An aluminium piston must not touch its aluminium barrel. This ring carries it.

- Barrel: 40 mm bore, smooth.
- Piston: a seat 35.95 mm across and 10.2 wide, closed on one side by a land 39.3 mm across. The other side is open, and the ring slides on from there.
- Side load: about 80 N at 10 bar, from the rack's off-centre push.
- Speed: 0.2 m/s on average, in strokes of 104 mm, lightly greased.
- It does not seal; a separate lip seal does.
- Temperature: -20 to 80 C. It must never bind.
- Quantity: 1,600 a year, two in each actuator.

Load is light: 80 N over 10 x 39.75 mm is 0.2 MPa. Acetal carries that easily, slides on smooth aluminium and turns cleanly from tube.

The ring is 39.75 outside and 36 inside. With 0.125 a side in the barrel and 0.025 on its seat, it touches after 0.15 mm of side movement, while the piston's land has 0.35. At 10 wide it fits on its seat with 0.2 mm to spare.

Heat decides the slit. From 20 to 80 C a closed ring would grow by about 0.26 mm in diameter, 0.2 more than the barrel, and use up most of its 0.25 mm of clearance. Slit, it grows along its length instead: about 0.8 mm round the circumference, which a 1.5 mm gap takes up.

The rims are broken by 0.3, so the ring enters the barrel without shaving.

CAD program (CadQuery, mm):

```python
"""Guide ring."""

import cadquery as cq

BORE = 40
SMALL_EDGE = 0.3
GUIDE_D, GUIDE_BORE, GUIDE_W, GUIDE_SLIT = BORE - 0.25, 36, 10, 1.5

ring = (
    cq.Workplane("XY")
    .circle(GUIDE_D / 2)
    .circle(GUIDE_BORE / 2)
    .extrude(GUIDE_W)
    .edges("%CIRCLE")
    .chamfer(SMALL_EDGE)
)
slit = (
    cq.Workplane("XY")
    .center(0, GUIDE_D / 2)
    .rect(GUIDE_SLIT, GUIDE_D / 2)
    .extrude(GUIDE_W)
)

result = ring.cut(slit)
```
